- Job: covers the infrared eyes of a floor robot. It lets their light and a dock's infrared beacon through and hides what lies behind.
- Datum: the robot's upright centre axis and the floor; angles from straight ahead.
- It fills a recess in an ABS bumper of radius 170 mm, and is glued in. The recess floor has radius 168.4 mm and spans ±79°, from 28.5 to 53 mm high.
- From 73° to 79° on each side the recess drops to 21.5 mm. The inner edge of each drop runs straight fore and aft, 162.6 mm from the centre line.
- The recess's upper and lower edges open outward by 0.06 mm per mm of depth.
- Light passes five openings, 36 to 48 mm high: ±7°, 25 to 40° and 68 to 78° on both sides.
- Nothing may stand beyond radius 171 mm.
- It meets furniture at 0.3 m/s, with 3.5 kg behind it.
- 100,000 a year.

The window must pass infrared, look dark and take knocks. Polycarbonate in a dark grade that passes infrared does all three. Injection moulding gives the long curve and its two end tabs in one shot.

The wall is 2 mm nearly everywhere, so it shrinks evenly. Only along the tabs' inner edges does it thin, over the last 6 mm, to 0.4 mm. From a gate at the middle the melt runs about 235 mm to each end. In a recess 1.6 mm deep the face stands 0.4 mm proud of the bumper, well inside the 171 mm limit.

The tool opens straight forward. The inner edges of the tabs follow those of the recess, fore and aft, with about 1.2° of draft. The upper and lower edges flare with the recess, which also gives them draft.

I leave 0.15 mm along the top, the bottom and both ends. The tabs' tapered inner edges have no gap, and centre the piece. The band has no holes: the bumper behind it already frames each eye.

The model, in OpenSCAD:

```openscad
// Bumper window.

$fn = 720;

WALL = 2;
DRAFT = 0.6;
LEAN = tan(DRAFT);
RADIUS = 170;
WINDOW_ARC = 79;
WINDOW_STEP = 73;
WINDOW_R = 168.4;
WINDOW_LOW = 21.5;
WINDOW_SILL = 28.5;
WINDOW_HEAD = 53;

outer = WINDOW_R + WALL;
gap = 0.15;

turn = gap / RADIUS * 180 / PI;
arc = WINDOW_ARC - turn;
step = WINDOW_STEP + turn;

function polar(radius, angle) = [radius * cos(angle), radius * sin(angle)];

// A symmetric outline from its left half.
function closed(half) = concat(
    half,
    [for (i = [len(half) - 1 : -1 : 0]) [half[i][0], -half[i][1]]]
);

// A profile of (radius, z), revolved about an upright axis.
module turned(profile, arc = [0, 360]) {
    rotate([0, 0, arc[0]])
        rotate_extrude(angle = arc[1] - arc[0])
            polygon(profile);
}

// A piece of a ring that is higher at r1 than at r0, so that it draws from a mould that opens along x.
module band(r0, r1, z0, z1, arc, flare = 0.06) {
    rise = abs(r1 - r0) * flare;
    turned([[r0, z0], [r1, z0 - rise], [r1, z1 + rise], [r0, z1]], arc);
}

// The low ends of the window, on either side of the step.
module ends() {
    p = polar(RADIUS, WINDOW_STEP);
    x = p[0];
    y = p[1];
    difference() {
        band(WINDOW_R, outer, WINDOW_LOW + gap, WINDOW_SILL + 2, [-arc, arc]);
        linear_extrude(80)
            polygon([[0, 0], polar(4 * outer, -step), polar(4 * outer, step)]);
        linear_extrude(80)
            polygon(closed([[2 * x, y - 2 * x * LEAN], [0, y + 2 * x * LEAN]]));
    }
}

union() {
    ends();
    band(WINDOW_R, outer, WINDOW_SILL + gap, WINDOW_HEAD - gap, [-arc, arc]);
}
```
